A delivery robot's plastic body hangs outside its steel frame, and on each side one part has to carry the body on the frame rail and close the gap between them above the wheels. The rail is a steel tube 890 mm long; from its outer face the body's inner face is 22 mm away, and the body's two mounting points lie 9.5 mm out, at 55 and 850 mm from the rail's front end, the front one for a clamped M5 screw and the rear one for a 6 mm shoulder screw on which the body slides. The body grows or shrinks up to 2.6 mm against the frame, a soft seal fills the last few millimetres to it, each point takes 75 N in a jolt, spray comes from below, and 200 parts are needed a year.

This is a long narrow shelf, so a flat strip does it: 2 mm S235 sheet, laser-cut to 890 x 18.5 mm, welded to the rail along its edge and powder-coated with the frame. It stops 3.5 mm short of the body, which leaves that gap to the seal and keeps steel off the plastic.

Both mounting points get the same slot, 8 mm across and 12 mm along the rail. Around the 6 mm shoulder it leaves 3 mm each way, more than the 2.6 mm that the body moves. At the front it lets the body be set before the screw is clamped.

Bending is slight. 75 N at 9.5 mm, spread over 20 mm of the welded edge, gives 75 x 9.5 / (20 x 2² / 6) = 53 MPa, so the strip needs no folded edge. Being flat, it turns over to serve the other side.

CAD program (FreeCAD, mm):

```python
"""Body ledge. It closes the wheel wells beside the rail and carries the body, which is clamped in the front slot and slides in the rear one.

x is measured from the robot's middle plane and the front is toward -y: the rail's outer face lies at x = 222.5, its front end at y = -450. z = 0 is the middle of the sheet."""

import FreeCAD as App
import Part
from FreeCAD import Vector

BODY_MOUNT_X = 232
BODY_MOUNT_Y = (-395, 400)
TUBE = 25
RAIL_X = 210
RAIL_Y = (-450, 440)
LEDGE_X = (RAIL_X + TUBE / 2, 241)
LEDGE_T = 2
LEDGE_SLOT = (8, 12)

ledge = Part.makeBox(LEDGE_X[1] - LEDGE_X[0], RAIL_Y[1] - RAIL_Y[0], LEDGE_T,
                     Vector(LEDGE_X[0], RAIL_Y[0], -LEDGE_T / 2))

slot = Part.makeBox(LEDGE_SLOT[0], LEDGE_SLOT[1], 2 * LEDGE_T,
                    Vector(-LEDGE_SLOT[0] / 2, -LEDGE_SLOT[1] / 2, -LEDGE_T))
slot = slot.makeFillet(3.5, [e for e in slot.Edges if e.BoundBox.ZLength > LEDGE_T])
for y in BODY_MOUNT_Y:
    ledge = ledge.cut(slot.translated(Vector(BODY_MOUNT_X, y, 0)))

result = ledge
Part.show(result)
```
